- A fuse clip is a copper U, 5 mm wide and 0.91 mm thick. It grips a fuse cap of 10.3 mm between jaws 9.4 mm apart. Warm copper relaxes, so something else must keep the jaws pressed: at least 10 N per pair, for the life of the box.
- Datum: the back face of the clip's base, on its centre line. The cap's centre lies 26.4 mm in front.
- The jaws' outer faces are 11.2 mm apart, and the clip's outer corners have a radius of 1.8 mm.
- The housing leaves a groove 2.2 mm wide behind each jaw, with its floors 16 mm apart. The clip's seat is parted by 2.5 mm.
- Air near the fuse may reach 80 °C or more.
- 320,000 a year.

A leaf spring would need its own die and some means of staying on the clip. A wire U simply straddles the clip from behind and lies in the grooves.

I use 1.8 mm stainless 301 wire, which keeps its force at temperatures where copper creeps, and which leaves 0.4 mm in the 2.2 mm groove. The corners are bent to 1.8 mm inside, so they nest on the clip's own corners. The legs end 2.5 mm short of the cap's centre, 24.8 mm from the base wire.

With its root held, a leg has 3EI/L³ = 3 x 190,000 x 0.515 / 24.8³ = 19 N/mm. If the base wire bends freely as well, that falls to about 11 N/mm. The drawn shape suits the clip with its jaws 9.4 mm apart and no fuse in. The cap pushes each leg's end about 0.5 mm further out. The wire is formed with each leg's end 0.7 mm further in than drawn, so that with the fuse in each springs about 1.2 mm and gives 13 to 23 N. The cap's centre lies beyond the wire's ends and feels at least 85% of that, so 11 N or more. At 23 N the root sees 23 x 24.8 / 0.573 = 1,000 MPa, which hard-drawn spring wire with a strength of about 1,700 MPa bears.

The part in CadQuery (millimetres):

```python
"""Backing spring, drawn on the clip with no fuse in.

Y points forward, to the fuse; the back face of the clip's base lies at Y = 20.09.
"""

import cadquery as cq

TAIL_Y = 21
CLIP_T = 0.91
LINK_Y = 46.5
CLIP_R = 0.9
CLIP_GAP = 9.4
BACKING_D = 1.8
BACKING_R, BACKING_Z = CLIP_R + CLIP_T + BACKING_D / 2, CLIP_GAP / 2 + CLIP_T + BACKING_D / 2
BACKING_LEG = [(BACKING_Z + 0.05, TAIL_Y - CLIP_T - BACKING_D / 2), (BACKING_Z - 0.1, LINK_Y - 2.5)]


def symmetric(half):
    """A line of points, led in by its mirror image."""
    return [(-x, y) for x, y in half[::-1]] + half


path = cq.Wire.makePolygon([cq.Vector(0, y, z) for z, y in symmetric(BACKING_LEG)]).fillet(BACKING_R)

result = (
    cq.Workplane(cq.Plane(origin=path.startPoint(), normal=path.tangentAt(0)))
    .circle(BACKING_D / 2)
    .sweep(path)
)
```
